Design the adapter that bolts a hydraulic pump to a diesel engine's flywheel housing, 150 a year. All diameters are about the crankshaft's axis.
- Engine side: SAE 5 housing, 356 mm outside, with a 314.3 mm bore and eight M10 threads on 333.4 mm, the first at 22.5 degrees from horizontal.
- Pump side: SAE B flange, 14 mm thick, with a 101.55 mm pilot and two M12 bolts level with the axis, 146 mm apart.
- The pump's splined shaft enters a coupling on the flywheel, so pilot and bore may be at most 0.1 mm out of line.
- Torque is 108 N m. The pump weighs 44 kg, and its far end has its own support.
- The space round the coupling must be able to breathe.

Alignment decides this part. A spigot of 314.24 mm enters the housing with 0.06 mm of play, and a register of 101.65 mm takes the pump's pilot with 0.10 mm. At worst the two axes are 0.03 + 0.05 = 0.08 mm apart. That leaves almost nothing for errors between the two diameters, so both are milled in one set-up. Spigot, register, threads and both mating faces are masked when the plate is painted: a coat of 0.05 mm would make the spigot 314.34 mm, too big for its 314.3 mm bore, and would leave the register no play at all. So the engine's side stays bare all over, and on the pump's side a 180 mm disc covers the register, the M12 threads and the seat of the flange, which is 176 mm long. Paint goes on the rim and on the rest of the pump's side; the bare steel is oiled against rust.

The blank is laser-cut from S355. The finished plate is 360 mm across and 15 mm thick, with the spigot standing 5 mm proud. The register goes right through. The pump's M12 threads run through all 20 mm, so a 30 mm bolt finds 16 mm of thread behind the flange. Eight 11 mm holes take the housing's screws.

Six 6.6 mm holes on a 250 mm circle let the coupling's space breathe. They lie inside the housing's bore and outside the pump's flange.

The part in CadQuery (millimetres):

```python
"""Pump plate."""

import cadquery as cq

CLEAR = {3: 3.4, 5: 5.5, 6: 6.6, 8: 9, 10: 11, 12: 13, 14: 15, 16: 17}
SAE_5 = (356, 333.4, 314.3)
PUMP_PLATE_T, PUMP_SPIGOT, PUMP_PLATE_VENTS = 15, 5, 250
SAE_B = (101.6, 146)  # pilot and bolt spacing of the SAE B two-bolt flange

PUMP_PILOT, PUMP_REGISTER = SAE_5[2] - 0.06, SAE_B[0] + 0.05


def pump_plate(spigot, register):
    """Origin on the pump's face; the spigot points along +z."""
    return (
        cq.Workplane("XY")
        .circle(SAE_5[0] / 2 + 2)
        .extrude(PUMP_PLATE_T)
        .faces(">Z")
        .workplane(origin=(0, 0, 0))
        .circle(spigot / 2)  # SAE 5 housing
        .extrude(PUMP_SPIGOT)
        .faces(">Z")
        .workplane(origin=(0, 0, 0))
        .hole(register)  # SAE B pad
        .polarArray(SAE_B[1] / 2, 0, 360, 2)
        .hole(12)
        .polarArray(SAE_5[1] / 2, 22.5, 360, 8)
        .hole(CLEAR[10])
        .polarArray(PUMP_PLATE_VENTS / 2, 30, 360, 6)
        .hole(CLEAR[6])
    )


def make_pump_plate():
    """Painted only on its rim and, outside a 180 mm circle, on the pump's side: the fits, threads and mating faces stay bare."""
    return pump_plate(PUMP_PILOT, PUMP_REGISTER)


result = make_pump_plate()
```
